- Link between shoulder and elbow of a welding robot.
- Datum: centre of the shoulder reducer's output face; z along the link, x toward the reducer.
- Shoulder output: 118 mm pilot, eight M10 on a 90 circle, 8 mm dowel. The reducer's flange is 159 across.
- Elbow output, at z 610 and x +36: 94 pilot, eight M8 on a 70 circle, 8 mm dowel; flange 133.
- Stops: urethane pads meet the link 105 mm above the shoulder axis, with 17 kN, and 87 mm from the elbow axis, straight below it and 48° to the rear.
- A 26 mm cable bundle climbs the outer side. Its earth lead for the link ends on an M5 screw beside the lower clip.
- Loads: 1,029 N m peak at the shoulder, 612 at the elbow; 39 kg beyond it hangs 120 mm to the +x side.
- Both reducers hold grease; IP54.
- 1,500 a year; solution heat treatment is bought outside.

The side load twists the link with 39 × 9.81 × 0.12 = 46 N m, so I want a closed section. About 110 × 49 mm with 8 mm walls has 42% of a solid bar's metal and 58% of its stiffness in the swing plane. The shoulder's peak gives only about 20 MPa there.

A356 is gravity die cast round one sand core. The core stands in six holes, about 26 mm wide, which also let the sand out. The parting line follows the crank of the link. T6 comes before machining.

Each hub has a skirt round its reducer and a 5 mm deep pilot bore that alone centres the link. The dowel enters a radial slot 8.02 mm wide, so it only clocks. An O-ring recess inside the screws keeps the grease in. Screws bear on washers in counterbores.

Three cast lugs, 26 mm wide, meet the stop pads. Two milled pads outside take the cable clips.

The model, in CadQuery:

```python
"""Lower arm. The brief's datum lies at x = -142 here; the axes run the same way, with y to the rear."""

import math
import cadquery as cq

CLEAR = {8: 9, 10: 11}
WAYS = {"+X": (1, 0, 0), "-X": (-1, 0, 0), "+Y": (0, 1, 0)}


def facing(way, x=0, y=0, z=0):
    """A face that looks this way. Its first coordinate runs along y on faces that look along x, else along x."""
    return cq.Plane((x, y, z), (0, 1, 0) if "X" in way else (1, 0, 0), WAYS[way])


def polar(radius, degrees, about=(0, 0)):
    return about[0] + radius * math.cos(math.radians(degrees)), about[1] + radius * math.sin(math.radians(degrees))


LOWER_ARM = 610
J3_UP = 148
DRAFT = 1.5
STOCK = 2.5  # on cast faces that are machined
SLIP = 0.02
CORD, FACE_RING = 2, 1.5  # an O-ring, free and between two faces
LINK_DOWEL = (8, 20)

# Two-stage cycloidal reducers.
# flange: diameter, thickness; case_bolts and output_bolts: circle, count, thread
# body: diameter, depth of the spigot, z of its far end; output: diameter, z
# face_ring: the O-ring on its output, inside the screws
J2_GEAR = dict(flange=(159, 20), case_bolts=(148, 16, 6), body=(136, 10, 36), output=(118, 43), output_bolts=(90, 8, 10), face_ring=54)
J3_GEAR = dict(flange=(133, 18), case_bolts=(123, 16, 5), body=(113, 10, 34), output=(94, 41), output_bolts=(70, 8, 8), face_ring=54)
STOP_LUG = 26
SPARE = 2  # degrees between a software limit and its buffer

WALL_X = -99
J2_STOP_RADIUS = 105
NECK_X = -65
LOW_PARTING, TOP_PARTING = -143, -105
ARM_ROWS = [(40, 68, -160, -124, 5, LOW_PARTING), (95, 62, -166, -120, 5, LOW_PARTING), (180, 57, -163, -113, 5, -137), (320, 55, -147, -98, 5, -122),
            (460, 54, -131, -85, 5, -109), (530, 55, -123, -80, 5, TOP_PARTING), (585, 57, -119, -82, 5, TOP_PARTING)]
ARM_WALL, ARM_HOLLOW = 8, (70, 548)
CORE_HOLES, CORE_HOLE = (170, 312, 455), 26
LOW_HUB, TOP_HUB = (88, WALL_X - 3, -163), (74, NECK_X - 3, -125)  # radius, x of the skirt's rim, x of the outer face
J3_STOP_RADIUS, J3_UP_LUG = 87, 108  # the second lug meets its pad at this angle of the elbow
ARM_CLIPS = ((-163, 215), (-131, 495))
HUB_WEB, HUB_RELIEF = 10, 44


def revolved(profile, at):
    """A profile of points (radius, z) turned about a plane's normal."""
    return cq.Workplane(cq.Plane(at.origin, at.xDir, at.yDir * -1)).polyline(profile).close().revolve(360, (0, 0, 0), (0, 1, 0))


def section(z, half, x0, x1, fullness, mid):
    """A link's outline across its length: two full curves that lean in from the parting line."""
    edges = []
    for high in (x1 - mid, x0 - mid):
        lean = math.tan(math.radians(DRAFT)) * abs(high)
        fine = []
        for k in range(401):
            t = k * math.pi / 400
            rise = math.sin(t) ** (2 / fullness) if 0 < k < 400 else 0
            across = math.copysign(abs(math.cos(t)) ** (2 / fullness), math.cos(t))
            fine.append(cq.Vector(mid + high * rise, (lean * rise - half) * across, z))
        run = [0]
        for a, b in zip(fine, fine[1:]):
            run.append(run[-1] + (b - a).Length)
        points = [fine[0]]
        for k in range(1, 16):
            s = run[-1] * k / 16
            i = max(j for j, r in enumerate(run) if r <= s)
            points.append(fine[i] + (fine[i + 1] - fine[i]) * ((s - run[i]) / (run[i + 1] - run[i])))
        points.append(fine[-1])
        ways = [cq.Vector(way * high, lean, 0).normalized() * (run[-1] / 16) for way in (1, -1)]
        edges.append(cq.Edge.makeSpline(points, tangents=ways, parameters=list(range(17)), scale=False))
    return cq.Wire.assembleEdges(edges)


def row_at(rows, z):
    """A row between the given ones, on curves that never overshoot them."""
    rates = [[(v - u) / (b[0] - a[0]) for u, v in zip(a, b)] for a, b in zip(rows, rows[1:])]
    slopes = [rates[0], *([2 * p * q / (p + q) if p * q > 0 else 0 for p, q in zip(a, b)] for a, b in zip(rates, rates[1:])), rates[-1]]
    k = max(i for i, row in enumerate(rows[:-1]) if row[0] <= z)
    h = rows[k + 1][0] - rows[k][0]
    t = (z - rows[k][0]) / h
    return [(1 + 2 * t) * (1 - t) ** 2 * a + t * (1 - t) ** 2 * h * p + t * t * (3 - 2 * t) * b + t * t * (t - 1) * h * q
            for a, b, p, q in zip(rows[k], rows[k + 1], slopes[k], slopes[k + 1])]


def even_rows(rows, span=None):
    start, end = span or (rows[0][0], rows[-1][0])
    return [row_at(rows, start + (end - start) * k / 19) for k in range(20)]


def flowing(rows, wall=0, span=None):
    """A smooth body through rows or, with a wall, the room inside it."""
    wires = [section(z, half - wall, x0 + wall, x1 - wall, n, mid) for z, half, x0, x1, n, mid in even_rows(rows, span)]
    return cq.Workplane(obj=cq.Solid.makeLoft(wires))


def blend(casting, shape, radius):
    """Adds a shape to the casting, with a fillet where the two meet."""
    skins = [body.val().Shells()[0] for body in (casting, shape)]

    def on_both(edge):
        middle = cq.Vertex.makeVertex(*edge.positionAt(0.5).toTuple())
        return all(middle.distance(skin) < 0.01 for skin in skins)

    return casting.union(shape).edges().filter(on_both).fillet(radius)


def arm_hub(hub, parting, z):
    radius, rim, face = hub
    slope, top = math.tan(math.radians(DRAFT)), rim + STOCK
    profile = [(0, top), (radius - slope * (top - parting), top), (radius, parting), (radius - slope * (parting - face), face), (0, face)]
    return revolved(profile, facing("+X", z=z)).edges("<X and %CIRCLE").fillet(16)


def stop_lug(at, length, height, angle=90):
    """A lug drawn from a parting plane to a height, with draft and a rounded far edge."""
    inset = abs(height) * math.tan(math.radians(DRAFT))
    return (
        cq.Workplane(at)
        .slot2D(length, STOP_LUG, angle)
        .workplane(offset=height)
        .slot2D(length - 2 * inset, STOP_LUG - 2 * inset, angle)
        .loft(ruled=True)
        .faces(">X" if height > 0 else "<X")
        .edges()
        .fillet(2)
    )


def clip_pad(x, z):
    height = 10 + STOCK
    inset = height * math.tan(math.radians(3))
    foot = cq.Sketch().rect(59, 22).vertices().fillet(6)
    top = cq.Sketch().rect(59 - 2 * inset, 22 - 2 * inset).vertices().fillet(6 - inset)
    return cq.Workplane(facing("-X", x + 10, -6.5, z)).placeSketch(foot, top.moved(cq.Location((0, 0, height)))).loft(ruled=True)


def hub_room(gear, hub, seat_x, z):
    """The room in a hub for a reducer's flange, body and output."""
    radius, rim, _ = hub
    flange, flange_x = gear["flange"][0] / 2 + 2, seat_x - gear["flange"][1] - gear["case_bolts"][2] - 2
    body, body_x = gear["body"][0] / 2 + 2, seat_x - gear["body"][2] - 2
    output, output_x = gear["output"][0] / 2, seat_x - gear["output"][1]
    ring, relief = gear["face_ring"] / 2 + CORD, HUB_RELIEF / 2
    profile = [
        (0, rim + 6), (radius + 1, rim + 6), (radius + 1, rim),
        (flange, rim), (flange, flange_x),
        (body, flange_x), (body, body_x),
        (output + 0.4, body_x), (output, body_x - 0.4), (output, output_x),  # H7, with a lead-in
        (ring, output_x), (ring, output_x - FACE_RING),  # the recess in which an O-ring is squeezed 25% against a face
        (relief + 0.4 * (STOCK - FACE_RING), output_x - FACE_RING), (relief, output_x - STOCK), (0, output_x - STOCK),
    ]
    return revolved(profile, facing("+X", z=z))


def arm_outside():
    arm = flowing(ARM_ROWS)
    arm = blend(arm, arm_hub(LOW_HUB, LOW_PARTING, 0), 10)
    arm = blend(arm, arm_hub(TOP_HUB, TOP_PARTING, LOWER_ARM), 8)
    for z, back, root, tip in ((J2_STOP_RADIUS, -22, -126, LOW_HUB[1]), (LOWER_ARM - J3_STOP_RADIUS, 18, -86, TOP_HUB[1])):  # stop lugs, run into their hubs
        arm = arm.union(stop_lug(facing("+X", root, 0, z + back / 2), abs(back) + STOP_LUG, tip - root))
    angle = J3_UP_LUG - J3_UP - SPARE
    lug = facing("+X", TOP_PARTING, *polar(J3_STOP_RADIUS - 11, angle, (0, LOWER_ARM)))
    for height in (-4, TOP_HUB[1] - TOP_PARTING):  # J3's second lug, for its upward end
        arm = arm.union(stop_lug(lug, 22 + STOP_LUG, height, angle))
    for x, z in ARM_CLIPS:  # pads for the harness clips
        arm = arm.union(clip_pad(x, z))
    return arm


def arm_core():
    core = flowing(ARM_ROWS, ARM_WALL, ARM_HOLLOW)
    for hub, z in ((LOW_HUB, 0), (TOP_HUB, LOWER_ARM)):
        core = core.cut(cq.Workplane(facing("+X", -200, 0, z)).circle(hub[0] + 1).extrude(200))
    wide = CORE_HOLE / 2 + 1
    narrow = wide - 42 * math.tan(math.radians(2.5))
    for z in CORE_HOLES:
        core_print = [(0, -42), (narrow, -42), (wide, 0), (narrow, 42), (0, 42)]
        core = core.union(revolved(core_print, facing("+X", row_at(ARM_ROWS, z)[5], 0, z)))
    return core


arm = arm_outside().cut(arm_core())

for gear, hub, seat_x, z, counterbore, port in (
    (J2_GEAR, LOW_HUB, WALL_X, 0, (22, 6), 10),
    (J3_GEAR, TOP_HUB, NECK_X, LOWER_ARM, (18, 7.5), 8),
):
    radius, rim, face = hub
    output_x = seat_x - gear["output"][1]
    circle, count, thread = gear["output_bolts"]
    arm = arm.cut(hub_room(gear, hub, seat_x, z))

    dimple = circle / 2 - 14
    arm = arm.cut(revolved([(0, face - 1), (dimple, face - 1), (dimple - 6, output_x - HUB_WEB), (0, output_x - HUB_WEB)], facing("+X", z=z)))

    # A link's radial slot for the dowel in a reducer's output: the pilot centres the link, and the dowel only clocks it
    width = LINK_DOWEL[0] + SLIP
    arm = arm.cut(cq.Workplane(facing("+X", output_x, circle / 2, z)).slot2D(2 + width, width).extrude(-(LINK_DOWEL[1] / 2 + 1)))

    arm = (
        arm.copyWorkplane(cq.Workplane(facing("-X", face, 0, z)))
        .polarArray(circle / 2, 180 / count, 360, count)
        .cboreHole(CLEAR[thread], *counterbore)
        .pushPoints([(circle / 2, 0)])
        .hole(LINK_DOWEL[0])  # shows that the dowel is home
        .pushPoints([(-port, 0), (port, 0)])
        .hole(6)  # grease in and out
    )

    # One of two dimples that stand side by side at an axis's zero. They tell the motor's turn, and the encoder the rest
    mark = [(0, -1.5 - 1.25 * math.tan(math.radians(20))), (1.25, -1.5), (1.25, 1.5), (0, 1.5)]
    arm = arm.cut(revolved(mark, facing("+Y", rim - 4, radius - 1, z)))

for x, z in ARM_CLIPS:
    flat = cq.Workplane(facing("-X", x, -8, z)).rect(80, 32).extrude(6).edges("|X").fillet(10)
    arm = arm.cut(flat).copyWorkplane(cq.Workplane(facing("-X", x, 0, z))).pushPoints([(-6, 0)]).hole(6, 14)

# The earth screw, beside the lower clip
x, z = ARM_CLIPS[0]
arm = arm.copyWorkplane(cq.Workplane(facing("-X", x, 0, z))).pushPoints([(14, 0)]).hole(5, 14)

result = arm
```
